For tees and elbows, one aluminium clamp of a pipe welder is set by hand along two fixed guide rods and then travels with the carriage at 16.6 mm/s, so it needs a bearing on each rod, 800 a year. The rods are hard-chromed, 34.96 mm in diameter and wiped with oil only once a day, in rain and mud; the clamp is 46 mm from face to face, with a 50 H7 bore that starts in a recess 55 mm wide and 4 mm deep, and the bearing must stay within its faces. Each bearing carries about 200 N of pipe weight and must accept an error of about 0.1 mm in the spacing of the rods.

A bearing that gets little oil and some dirt, on hard chrome, suits bronze. I turn it from CuSn12 and press it into the clamp.

The body is 50.08 mm in diameter for the press fit. Its leading end tapers to 48.7 mm over 2 mm, so it enters the 50 mm bore straight. A collar of 54.6 × 4 mm stops it at the right depth and lies flush in the recess. At 45.5 mm overall, the far end stays 0.5 mm inside the clamp.

Pressing in closes the bore by about 0.04 mm. I therefore bore it to 35.15 mm, which leaves 35.11 mm, or 0.15 mm of play on the rod. That is more than a running fit needs, and the surplus takes up the error in the rods' spacing.

The pipe's weight hardly matters: 200/(35·45.5) = 0.13 N/mm². The length serves to keep the clamp square to the rods.

The model, in OpenSCAD:

```openscad
// Slide bush.

$fn = 96;

ROD_D = 35;
EDGE = 0.5;
LEAD_IN = 0.7;  // off the radius, where the press fit enters
LEAD_IN_L = 2;
PRESS = 0.08;
SEAT_D = 50;
RECESS_DEPTH = 4;
COLLAR_D = 54.6;
BUSH_BORE = ROD_D + 0.15;  // the press fit closes it by 0.04; the rest takes up the rods' spacing
NECK_L = 45.5;

module bush() {
    bore = BUSH_BORE / 2;  // H7
    r = (SEAT_D + PRESS) / 2;
    collar = COLLAR_D / 2;

    rotate_extrude()
        polygon([
            [bore + EDGE, 0],
            [collar - EDGE, 0],
            [collar, EDGE],
            [collar, RECESS_DEPTH],
            [r, RECESS_DEPTH],
            [r, NECK_L - LEAD_IN_L],
            [r - LEAD_IN, NECK_L],
            [bore + EDGE, NECK_L],
            [bore, NECK_L - EDGE],
            [bore, EDGE]
        ]);
}

bush();
```
